This wheel drives a mower's rubber track at 6 km/h when its shaft turns at 150 rpm, with up to 140 N m, in sand and wet grass; 600 a year. The track has steel bars at 60 mm pitch, measured at cords 8 mm outside the band's inner face; the bars stand 8 mm inward from that face, 22 mm wide at the band and 14 mm at their tops, with pockets between them 16 mm wide, 30 mm long and 10 mm deep, and guide horns leave 20 mm across. The wheel sits on a 42 mm hub barrel, against a flange through which four M10 bolts come on a 70 mm circle.

6 km/h at 150 rpm is 0.67 m a turn, or 11 links of 60 mm. The band's inside then wraps at 60 × 11 / 2π − 8 = 97 mm radius.

The root circle of 89 mm carries the tops of the bars. The tips, at 106 mm, enter the 10 mm pockets by 9 mm. A tooth is 23 mm wide at the band, where the bars leave 33 mm and the pockets 30 mm; 7 mm of play lets dirt and a stretched track still mesh.

A 12 mm plate leaves 2 mm to the pockets' sides and 4 mm to the horns. It is laser-cut from C45, so the tooth form costs no gear cutting.

Peak pull is 140 / 0.105 = 1.3 kN. Even at a tooth's tip this gives only about 15 MPa at its root, so wear decides, and the teeth are induction-hardened to 50 to 55 HRC, and so is the root circle between them, where the steel bars bear. The middle stays soft, because the M10 threads are in the plate itself and need no nuts. Five windows lighten it.

The model, in CadQuery:

```python
"""Sprocket."""

import cadquery as cq

SPROCKET_TEETH, SPROCKET_ROOT, SPROCKET_TIP, SPROCKET_T, SPROCKET_TURN = 11, 89, 106, 12, -7
SPROCKET_BORE, SPROCKET_BOLTS, SPROCKET_BOLT_TURN, WINDOWS, WINDOW_TURN = 42, 70, 22, 5, -93


def outline(points):
    """A polygon prism; a point with a third number is rounded by that radius."""
    body = cq.Workplane("XY").polyline([p[:2] for p in points]).close().extrude(SPROCKET_T / 2, both=True)
    for p in points:
        if len(p) > 2:
            body = body.edges("|Z").edges(cq.selectors.NearestToPointSelector((*p[:2], 0))).fillet(p[2])
    return body


tooth = outline([(SPROCKET_ROOT - 5, -15), (SPROCKET_TIP, -9, 3), (SPROCKET_TIP, 9, 3), (SPROCKET_ROOT - 5, 15)])
window = outline([(47, -13, 6), (68, -29, 7), (77, 0, 50), (68, 29, 7), (47, 13, 6)])

sprocket = cq.Workplane("XY").circle(SPROCKET_ROOT).extrude(SPROCKET_T / 2, both=True)
for k in range(SPROCKET_TEETH):
    sprocket = sprocket.union(tooth.rotate((0, 0, 0), (0, 0, 1), SPROCKET_TURN + 360 * k / SPROCKET_TEETH))
for k in range(WINDOWS):
    sprocket = sprocket.cut(window.rotate((0, 0, 0), (0, 0, 1), WINDOW_TURN + 360 * k / WINDOWS))

bore = cq.Workplane("XY").circle(SPROCKET_BORE / 2 + 0.1).extrude(SPROCKET_T, both=True)
bolts = (
    cq.Workplane("XY")
    .polarArray(SPROCKET_BOLTS / 2, SPROCKET_BOLT_TURN, 360, 4)
    .circle(5)  # tapped M10
    .extrude(SPROCKET_T, both=True)
)

result = sprocket.cut(bore).cut(bolts)
```
